Grit must be kept off the rubber seal in the mouth of a bearing cup. The cup rocks 40° each way on a trunnion of a truck's axle joint, in mud and water. We need a cover that stays with the trunnion and shields the gap.

Measure outward from the shoulder at the trunnion's root. The shoulder is 31.5 mm across, with a 1 mm corner radius. A ground seat, 28.5 mm in diameter, runs from it to 2.5 mm. The cup's mouth is at 5 mm; its nose is 31.8 mm across up to 10.5 mm, where the cup widens. A seal lip, 29.3 to 30.5 mm across, needs a flat face to press on at 2.5 mm.

The cover goes on through the yoke's 34.89 mm ear bore, after the trunnion is in the yoke. Water must not creep in along the seat. 80,000 a year.

The cover has to grip and seal on a plain seat, so it is elastic: TPU, injection moulded. Its 28.0 mm bore is stretched 0.5 mm over the seat, about 1.8%, and needs no other fastening.

The foot is 2.5 mm thick, which fills the seat and puts the flat face where the seal's lip presses. A bevel at the bore clears the radius in the shoulder's corner.

From the foot, a 0.9 mm wall reaches out to 10 mm. It overlaps the cup's nose by 5 mm and stops 0.5 mm short of the wider part. The gap around the nose is 0.2 to 0.3 mm before the foot is stretched, a narrow path for grit.

The rim is 34.2 mm across, small enough to pass through the ear. The outside tapers by 1° toward the foot, and with no undercut the cover leaves a simple two-part mould.

The part in CadQuery (millimetres):

```python
"""Dust cover."""

from math import radians, tan
import cadquery as cq

COVER_SEAT_D = 28.5
COVER_SEAT_L = 2.5
COVER_SEAT_R = 1
COVER_D, COVER_H, COVER_WALL, COVER_GRIP = 34.2, 10, 0.9, 0.5  # elastic: stretched over its seat, it grips and seals there

bore, rim = (COVER_SEAT_D - COVER_GRIP) / 2, COVER_D / 2
foot = rim - COVER_H * tan(radians(1))
cover = (
    cq.Workplane("XZ")
    .polyline([(bore + COVER_SEAT_R, 0), (foot, 0), (rim, COVER_H), (rim - COVER_WALL, COVER_H),
               (foot - COVER_WALL, COVER_SEAT_L), (bore, COVER_SEAT_L), (bore, COVER_SEAT_R)])
    .close()
    .revolve(360, (0, 0), (0, 1))
)
# inner corner, where the wall meets the foot
cover = cover.edges(cq.selectors.RadiusNthSelector(2)).fillet(0.4)
# outer edge of the foot
cover = cover.faces("<Z").edges(cq.selectors.RadiusNthSelector(-1)).fillet(1)

result = cover
```
